- Two of these carry the flip-up dome of a toy robot's head, one at each ear: 200,000 a year.
- Each is the dome's pivot, keeps it on the head, and makes it stay at any angle over 35°.
- Datum: the outer face of the dome's side, on the pivot axis; outward is plus.
- Dome side: 1.4 mm thick, hole 8.25 mm; both faces lean 0.6° for draft.
- Head: ear face at −1.64 mm by the hole, wall 1.8 mm, hole 8.06 mm, hollow behind. The seam between the head's front and back halves, which are screwed together, runs through the hole.
- Friction comes from a bought O-ring, 10 mm inside and 1.5 mm cord, pressed on the dome's side.
- On one side a fixed housing stands at +4.9 mm, and the head turns 30° each way about an upright axis 27.8 mm inboard.
- Visible, blue, and handled by children.

Pivot, cover and brake seat go into one blue ABS moulding. Its 8 mm stem passes freely through the dome and sits in the head's 8.06 mm hole, where it is cemented to the front half only, so that the head can still be unscrewed. The stem is 6 mm long with a tapered tip, and is cored out from behind to keep the wall even.

The head of the cap is 19 mm across and covers the O-ring. A groove 2 mm wide has its floor 1 mm from the dome's side, so the 1.5 mm cord would be squeezed by 0.5 mm, or 33%, if that side stood firm. It doesn't: the ring pushes with tens of newtons, and bends the thin side in by 0.24 mm until it lies on the ear. That leaves 0.26 mm, or 17%, and that friction holds the dome; its rubbing on the ear adds a little. With the floor at 1.15 mm only 0.11 mm would be left, or 7%, which the scatter of cord and mouldings can use up.

Nothing on the stem sets its depth, and the ring pushes the cap out until the cement has set. A shoulder that passes the dome's hole would overlap the edge of the head's hole by less than 0.1 mm, too little for a stop. So the two caps are cemented in a jig that holds them at 61.2 mm over their outer faces until the cement has set, and leaves the head free to centre itself between the two rings. The cap itself then stands 0.34 mm off the dome, and still 0.24 mm at the rim where the dome's side leans toward it, so plastic doesn't rub on plastic there.

It is only 2.8 mm high, and its rim slopes back from 19 to 15 mm. When the head turns, its outer edge swings at a radius of 31.5 mm and passes the housing at 32.7 mm.

The part in FreeCAD (millimetres):

```python
"""Ear cap."""

import math

import FreeCAD as App
import Part
from FreeCAD import Vector

FINE_DRAFT = math.tan(math.radians(0.6))  # bosses, ribs and bores


def turned(steps):
    """A solid of revolution through each (level, diameter)."""
    points = [(0, steps[0][0]), *((d / 2, level) for level, d in steps), (0, steps[-1][0])]
    points.append(points[0])
    face = Part.Face(Part.makePolygon([Vector(r, 0, level) for r, level in points]))
    return face.revolve(Vector(0, 0, 0), Vector(0, 0, 1), 360)


EAR_STEM_D = 8
DOME_RING_D = 10
DOME_CORD, EAR_GROOVE, EAR_GROOVE_WIDTH = 1.5, 1, 2  # the ring bends the dome's cheek in by 0.24, and keeps a squeeze of 0.26


def make_ear_cap():
    """Its origin is on the dome's cheek, on which it presses an O-ring. A jig holds both caps at 61.2 over their outer faces while the cement sets."""
    cap = turned([(-6, EAR_STEM_D - 1), (-5.6, EAR_STEM_D - 0.2), (-2.9, EAR_STEM_D), (0.1, EAR_STEM_D), (0.1, 19), (1.4, 19), (2.8, 15), (2.8, 11), (2.2, 10)])

    bore_r = (EAR_STEM_D - 3.2) / 2
    bore = Part.makeCone(bore_r, bore_r - FINE_DRAFT * 7.4, 7.4, Vector(0, 0, -7))

    groove = Part.makeCylinder((DOME_RING_D + DOME_CORD + EAR_GROOVE_WIDTH) / 2, EAR_GROOVE + 1, Vector(0, 0, -1))
    groove = groove.cut(Part.makeCylinder((DOME_RING_D + DOME_CORD - EAR_GROOVE_WIDTH) / 2, 3, Vector(0, 0, -1)))

    return cap.cut(bore).cut(groove)


result = make_ear_cap()
Part.show(result)
```
